Rain and dust must not get under the deck of our rover's electronics box. Design the seal between the box's rim and the deck panels that are screwed down on it.

The rim is 332 × 382 mm outside, with flat flanges that turn inward by 24 mm. The outer 3.5 mm of each side is a rounded bend and no seat. The deck is two panels of 6 mm ASA, 250 and 138 mm long, with a seal of their own where they meet. Eight M4 screws hold the deck, in two rows 302 mm apart. Each passes through a spacer 10 mm across and 2 mm high, which sets the gap between rim and deck.

The seal stays on the box when the deck comes off, which happens often. Small slits, where the flanges meet near the corners, must be covered too. They are 0.5 mm wide and run out through the bend, where they open into notches 2 mm wide that reach 7 mm down the side walls. Temperatures run from 0 to 35 °C. Two are needed each year.

The gap is fixed at 2 mm by the spacers, so the seal only has to be thicker than that by a sensible amount. I use 3 mm closed-cell EPDM foam of a soft grade, squeezed by a third; open-cell foam would soak the rain through. That takes up an uneven rim, but it pushes the deck up along the short sides, where the two rows of screws lie 302 mm apart. At some 20 kPa, foam 6 mm wide pushes with 0.12 N/mm. Under a steady push of that size the 138 mm panel (E about 2000 MPa) would bow by 2.6 mm. The foam relaxes as the deck rises, so it would settle at about 0.7 mm, with only 0.3 mm of the 1 mm squeeze left.

That is too weak a press, so I ask the designers of the deck and the box for one more M4 screw at the middle of each short side, 15 mm in from the rim's edge, with the same holes, nut and spacer as the other eight. Half the span bows a sixteenth as much under the same push, or about 0.2 mm, which leaves some 0.8 mm of the squeeze. The name panel glued on the front of the deck needs a 12 mm hole for its screw, and I ask for that too.

The seal must run outside the screws, or water that creeps in under the deck's edge would reach the screw holes in the rim. The holes in the deck itself are left to the screws' heads and washers. Between the bend and the spacers there is only 6.5 mm. The frame is therefore 6 mm wide, 325 × 375 mm outside, and starts 3.5 mm in from the rim's edge. It passes the spacers with 0.5 mm to spare.

It is laser cut from one sheet as a closed ring, so there is no joint to leak, and it bridges the slits in the flanges where it crosses them. It doesn't close them: their outer 3.5 mm and the notches in the walls lie outside the ring and lead straight into the box, so the ring alone would let rain and dust in near all four corners. The notches and the outer 10 mm of each slit are therefore filled flush with polyurethane sealant, which sets for a day before the seal is glued on. The outer corners have an 8 mm radius. It is glued to the rim and left free on top, so the deck lifts off without tearing it.

CAD program (CadQuery, mm):

```python
"""Deck gasket. It lies on the box's flanges, outside the deck screws.

The slits and notches near the box's corners are filled with sealant before it is glued on.
"""

import cadquery as cq

FOAM_T = 3
BOX_X = 166
BOX_FROM = -26
BOX_TO = 356
GASKET_W, GASKET_INSET = 6, 3.5

wide, long = 2 * (BOX_X - GASKET_INSET), BOX_TO - BOX_FROM - 2 * GASKET_INSET
opening = (
    cq.Workplane("XY")
    .rect(wide - 2 * GASKET_W, long - 2 * GASKET_W)
    .extrude(FOAM_T)
    .edges("|Z")
    .fillet(2)
)
gasket = (
    cq.Workplane("XY")
    .rect(wide, long)
    .extrude(FOAM_T)
    .edges("|Z")
    .fillet(GASKET_W + 2)
    .cut(opening)
)

result = gasket
```
